This part holds the water of a self-watering desk planter and ties its housing together. Datum: tank axis, desk z = 0; mm.
- Hold 100 ml, with a mark. Soil starts at z 61.3 and must stay above the water; surplus leaves through a 7.2 hole in the base at (22.5, 0).
- The pot hangs inside and turns: 59.2 across at most, underside z 59.5, with a centre part 29 across down to z 20.5. This is a thin-walled well, pierced so that water fills it, with six fins round it: below the overflow it displaces 5 ml, and about 4 ml more with stones in the well.
- Above: a collar, 62 outside, reaches down to z 88.5. A ring of 62 bore and 1.5 cord seals on it. The housing's underside is at z 92.8.
- Upper bosses face down at z 82.5, radius 37.5, at 45, 135, 230 and 310°.
- Base posts end at z 7.8, x ±21.5, y −11 and 17. All screws are 2 x 6.
- The cell's top is at z 16.5.
- A level sensor, 10 x 37, and copper foils are glued outside.
- 50,000 a year.

The foils and the sensor must stay glued on, which favours ABS over PP. The tank is moulded as one cup with no side slide: the bore has 1° of draft and the outside 0.6°.

The floor starts at z 17.5, 1 mm above the cell. A mean bore of 60.4 mm gives 100 ml at z 55, where the top of a web is the mark. The standpipe's lip at z 58.8 leaves 3.8 mm, or 11 ml, for the 9 ml of water that the pot displaces, and stays 2.5 mm below the soil. Its 4 mm bore runs on through a spout under the floor; two core pins meet in the floor.

A step in the mouth, 32.2 mm in radius, leaves 1.2 mm round the collar and squeezes the ring by a fifth. This squeeze is radial, so it does not pull on the screws.

Four ears, 1.8 mm thick, meet the upper bosses, and four legs reach the base posts. A flat on the side seats the level sensor.

CAD program (CadQuery, mm):

```python
"""Tank."""

import math
import cadquery as cq

POT_Y = -5
COLLAR_OUT = 31
COLLAR_Z = 88.5
SEAT_Z = 92.8
PILOT_D = 1.6
CLEAR_D = 2.3
BOSS_D = 4.2
CLAMP = 1.8
SEAL_GAP = 1.2
SEAL_Z = 90.6
TANK_Z, TANK_FLOOR, TANK_WALL, TANK_RIM, TANK_R, TANK_MOUTH_R, TANK_CORNER = 17.5, 2, 2.4, SEAT_Z - 0.2, 33.4, COLLAR_OUT + 0.15, 5
TANK_DRAFT, BORE_DRAFT = 0.6, 1
EAR_Z, EAR_R, EAR_W, EAR_ANGLES = 82.5, 37.5, 5.6, (45, 135, 230, 310)
FILL_Z, OVERFLOW_Z, OVERFLOW_X, OVERFLOW_BORE, OVERFLOW_D, SPOUT_D, SPOUT_Z = 55, 58.8, 22.5, 4, 6.8, 6.4, 3
PAD_X, PAD_W = 33.6, 11
TOWERS = [(x, y) for x in (-21.5, 21.5) for y in (-16, 12)]
TOWER_Z = 7.8
RIB_T = 1.2


def slope(degrees):
    return math.tan(math.radians(degrees))


def peg(d, tip, root, draft=0.5):
    """A boss or hole along z: d across at its tip, wider toward its root."""
    way = math.copysign(1, root - tip)
    return cq.Solid.makeCone(d / 2, d / 2 + abs(root - tip) * slope(draft), abs(root - tip), cq.Vector(0, 0, tip), cq.Vector(0, 0, way))


def rib(length, width, tip, root, draft=0.5):
    """A block along z: length x width at its tip, larger toward its root."""
    more = 2 * abs(root - tip) * slope(draft)
    return (
        cq.Workplane("XY", origin=(0, 0, root))
        .rect(length + more, width + more)
        .workplane(offset=tip - root)
        .rect(length, width)
        .loft(ruled=True)
    )


def tank_radius(z):
    return TANK_R - (EAR_Z - z) * slope(TANK_DRAFT)


def pad_x(z):
    return PAD_X - (EAR_Z - z) * slope(TANK_DRAFT)


floor, groove = TANK_Z + TANK_FLOOR, COLLAR_OUT + SEAL_GAP
tank = (
    cq.Workplane("XZ")
    .polyline([
        (0, TANK_Z), (tank_radius(TANK_Z), TANK_Z), (TANK_R, EAR_Z), (TANK_R - 0.1, TANK_RIM), (groove, TANK_RIM), (groove, SEAL_Z),
        (TANK_MOUTH_R, SEAL_Z), (TANK_MOUTH_R - 0.05, COLLAR_Z - 1), (TANK_R - TANK_WALL, EAR_Z),
        (TANK_R - TANK_WALL - (EAR_Z - floor) * slope(BORE_DRAFT), floor), (0, floor),
    ])
    .close()
    .revolve(360, (0, 0, 0), (0, 1, 0))
)
for z, radius in ((TANK_Z, TANK_CORNER), (floor, TANK_CORNER - TANK_FLOOR)):
    tank = tank.edges("%CIRCLE").filter(lambda e: abs(e.Center().z - z) < 0.01).fillet(radius)

ear_in, ear_root = TANK_R - 1.2, (EAR_W + 3) / 2
ear_tip = ear_root - (EAR_R - ear_in) / slope(75)
ear = (
    cq.Workplane("XY", origin=(0, 0, EAR_Z))
    .polyline([(ear_in, -ear_root), (EAR_R, -ear_tip), (EAR_R, ear_tip), (ear_in, ear_root)])
    .close()
    .extrude(-CLAMP)
    .pushPoints([(EAR_R, 0)])
    .circle(EAR_W / 2)
    .extrude(-CLAMP)
    .pushPoints([(EAR_R, 0)])
    .circle(CLEAR_D / 2)
    .cutThruAll()
)
for angle in EAR_ANGLES:
    tank = tank.union(ear.rotate((0, 0, 0), (0, 0, 1), angle))

# a flat for the water electrode
low = TANK_Z + TANK_CORNER + 0.5
pad = (
    cq.Workplane("XY", origin=(0.8 - pad_x(low), 0, low))
    .rect(1.6, PAD_W)
    .workplane(offset=EAR_Z - low)
    .center(pad_x(low) - pad_x(EAR_Z), 0)
    .rect(1.6, PAD_W + 1.5)
    .loft(ruled=True)
)
tank = tank.union(pad)

for x, y in TOWERS:
    place = cq.Vector(x, y - POT_Y, 0)
    tank = tank.union(peg(BOSS_D, TOWER_Z, TANK_Z + 1).translate(place))
    tank = tank.cut(peg(PILOT_D - 0.1, TANK_Z - 0.5, TOWER_Z - 1).translate(place))

web = TANK_R - TANK_WALL - OVERFLOW_X
tank = tank.union(rib(web, RIB_T, FILL_Z, floor - 0.2).translate((OVERFLOW_X + web / 2, 0, 0)))

overflow = cq.Vector(OVERFLOW_X, 0, 0)
tank = tank.union(peg(OVERFLOW_D, OVERFLOW_Z, floor - 0.2).translate(overflow))
tank = tank.union(peg(SPOUT_D, SPOUT_Z, TANK_Z + 0.2).translate(overflow))
for end in (OVERFLOW_Z + 1, SPOUT_Z - 1):
    tank = tank.cut(peg(OVERFLOW_BORE, TANK_Z + TANK_FLOOR / 2, end).translate(overflow))

result = tank
```
